- Closes either end of a stack of switch modules and carries it on a panel. The same piece must serve left and right.
- Datum: x outward from the joint plane, y from the modules' rear face, z from mid-height.
- The module's side is at x = −1.5; it is 95 high and 60 deep. A wall reaching x = 1.2 stands in front of it, from y 60 on; its feet, 2 thick, reach x 5.3 at z ±38 to ±46.5.
- H-section keys centred on x = 0 tie the two together at z ±41: 10 long, heads 5 × 2, web 1.8, entering 16 deep from front and rear.
- Panel screws: M5 at x 5.5, z ±55.
- The stack may be clipped to a 35 mm hat rail instead. The rail passes behind the bracket at z ±17.5 and reaches y 4.5.
- At one end a Ø18.2 arbor turns about y 32, z 0 and reaches x 8.3. Its return spring needs a fixed anchor 14 in front of that axis.
- Load: 23 N of weight, and 40 N sideways at a foot from the handle.
- Auxiliary blocks may be added outside later. Room: x up to 22. 60,000 a year.

The loads are small, so a hollow moulding in PA6-GF30 V0 is enough. It opens from its inner face, and slides form the T-slots and feet.

The outer wall is 2 mm thick, with its inside at x = 8.5, which clears the arbor by 0.2 mm. A 3 mm peg on that wall anchors the return spring. Every bracket has the peg, so one tool makes both ends.

The feet reach z ±60.5 and stand 1 mm behind the modules, so the stack rests on them and not on its housings. Their slots are 5.6 × 6.6 mm, longer in height, which gives an M5 screw some adjustment. Pockets lighten the thick feet.

A 0.9 mm recess makes room for the wall in front of the modules. Small windows take later auxiliary blocks, and a groove round the rotor axis marks a knock-out for their drive. A groove only 0.7 mm deep would leave 1.3 mm of wall, which takes some 4 kN to shear round its Ø17, and the arbor stands 0.2 mm behind. So the groove goes right through except for four bridges, 1 mm wide and 1 mm thick. Together they shear at some 240 N, or at a twist of about 2 N·m. Two holes go through the disc, so that pliers can grip it, twist it loose and pull it outward.

The part in CadQuery (millimetres):

```python
"""End bracket."""

import cadquery as cq

HALF, DEPTH, WALL, DRAFT = 47.5, 60, 2, 0.6
AXIS_Y = 32
FLOOR = 4.5
GROOVE = 6.5
KEY_Z, KEY_L, KEY_H, KEY_WEB, KEY_HEAD, KEY_DEEP = 41, 10, 5, 1.8, 2, 16
CRANK = 14
PEG_D = 3
FOOT_Y, FOOT_X, FOOT_Z, FOOT_TOP = FLOOR - 5.5, 5.5, 55, 60.5
BOTH = (1, -1)


def at_x(x):
    return cq.Workplane("YZ", origin=(x, 0, 0))


def at_y(y):
    """A sketch plane in x and z; its normal points to the rear."""
    return cq.Workplane("XZ", origin=(0, y, 0))


def block(plane, x0, x1, y0, y1, depth):
    """A drafted rib, tongue or pocket."""
    return (
        plane.pushPoints([((x0 + x1) / 2, (y0 + y1) / 2)])
        .rect(x1 - x0, y1 - y0)
        .extrude(depth, taper=DRAFT)
    )


def tray(y0, y1, half, radius, tongue_y, tongue_half, depth):
    """A drafted plate with two round corners and a tapered tongue at its rear."""
    plate = (
        at_x(0.5)
        .moveTo(y0, -half)
        .lineTo(y1 - radius, -half)
        .tangentArcPoint((y1, radius - half), relative=False)
        .lineTo(y1, half - radius)
        .tangentArcPoint((y1 - radius, half), relative=False)
        .lineTo(y0, half)
        .close()
        .extrude(depth, taper=DRAFT)
    )
    # the tongue runs on into the plate
    tongue = (
        at_x(0.5)
        .polyline([
            (tongue_y, -tongue_half),
            (tongue_y + 7, -tongue_half - 2),
            (tongue_y + 7, tongue_half + 2),
            (tongue_y, tongue_half),
        ])
        .close()
        .extrude(depth, taper=DRAFT)
    )
    return plate.union(tongue)


def keys(y, depth):
    """The H section that ties two modules together, tapered as a wedge."""
    width = KEY_L - KEY_HEAD
    webs = (
        at_y(y)
        .rarray(1, 2 * KEY_Z, 1, 2)
        .rect(width, KEY_WEB)
        .extrude(-depth, taper=DRAFT)
    )
    heads = (
        at_y(y)
        .rarray(width, 2 * KEY_Z, 2, 2)
        .rect(KEY_HEAD, KEY_H)
        .extrude(-depth, taper=DRAFT)
    )
    return webs.union(heads)


def bracket_body():
    """End bracket with two feet; x counts outward from the joint."""
    body = block(at_x(0.5), GROOVE + 1.5, DEPTH, -HALF, HALF, 7)
    for s in BOTH:
        leg = (
            at_x(0.5)
            .polyline([(FOOT_Y, s * 37.5), (FOOT_Y, s * HALF), (17, s * HALF), (17, s * 34.5)])
            .close()
            .extrude(7, taper=DRAFT)
        )
        body = body.union(leg)
    body = body.union(tray(GROOVE + 1.5, 81, 36, 4, FLOOR, 21, 10))
    bevel = (
        cq.Workplane("XY")
        .polyline([(6.5, 82), (11.5, 82), (11.5, 77)])
        .close()
        .extrude(HALF, both=True)
    )
    body = body.cut(bevel)
    for z0, z1 in ((37.5, FOOT_TOP), (-FOOT_TOP, -37.5)):
        body = body.union(block(at_x(0.5), FOOT_Y, 10.5, z0, z1, 10))
    return body.faces(">X").edges(">Z or <Z").fillet(2)


def foot_cores():
    """The screw slot and the lightening pocket in each foot."""
    cores = (
        at_y(FOOT_Y)
        .pushPoints([(FOOT_X, FOOT_Z), (FOOT_X, -FOOT_Z)])
        .slot2D(6.6, 5.6, 90)
        .extrude(-12, taper=DRAFT)
    )
    for x0, z0 in ((2, 44.8), (6.3, 39.2)):
        pockets = (
            at_y(FOOT_Y)
            .pushPoints([((x0 + 9) / 2, s * (z0 + 46.4) / 2) for s in BOTH])
            .rect(9 - x0, 46.4 - z0)
            .extrude(-7.5, taper=DRAFT)
        )
        cores = cores.union(pockets)
    return cores


floor = 10.5 - WALL
part = bracket_body().cut(tray(10, 76.5, 34, 2, GROOVE, 19, floor - 0.5))
part = part.cut(block(at_x(0.5), KEY_DEEP + 2, DEPTH - KEY_DEEP - 2, WALL - HALF, HALF - WALL, 5))
part = part.cut(block(at_x(0.5), DEPTH, 83, -38, 38, 0.9))  # room for the end wall

# anchor of the rotors' spring
anchor = (
    at_x(floor)
    .pushPoints([(AXIS_Y + CRANK, 0)])
    .circle(PEG_D / 2 + 0.01)
    .extrude(-2.4, taper=DRAFT)
)
part = part.union(anchor)

# windows for auxiliary blocks
windows = (
    at_x(floor - 0.1)
    .center(AXIS_Y + 10, 0)
    .rarray(20, 24, 3, 2)
    .rect(4.5, 3.5)
    .center(-10, 0)
    .rarray(1, 48, 1, 2)
    .rect(3.5, 5)
    .pushPoints([(0, -30), (0, -18), (0, 18), (0, 30)])
    .rect(2, 1.6)
    .center(70 - AXIS_Y, 0)
    .pushPoints([(0, -25), (0, 25)])
    .rect(1.2, 16)
    .pushPoints([(0, 0)])
    .rect(1.2, 14)
    .extrude(WALL + 0.2)
)
part = part.cut(windows)

# knock-out on the rotors' axis, held by four bridges 1 wide and 1 thick
ring = at_x(floor - 0.1).center(AXIS_Y, 0).circle(9.5).circle(8.5).extrude(WALL + 0.2)
for s in BOTH:
    bridges = at_x(floor - 0.1).center(AXIS_Y, 0).transformed((0, 0, s * 45)).rect(20, 1).extrude(1.1)
    ring = ring.cut(bridges)
# holes for the tips of pliers
grips = at_x(floor - 0.1).center(AXIS_Y, 0).rarray(11, 1, 2, 1).rect(3, 6).extrude(WALL + 0.2)
part = part.cut(ring).cut(grips)

for z in (12, -12):
    part = part.cut(block(at_x(10.5), 77.8, 82, z - 2.2, z + 2.2, -4))

part = (
    part.cut(keys(FOOT_Y, KEY_DEEP + 1.5))
    .cut(keys(DEPTH, -KEY_DEEP - 0.5))
    .cut(foot_cores())
)

result = part
```
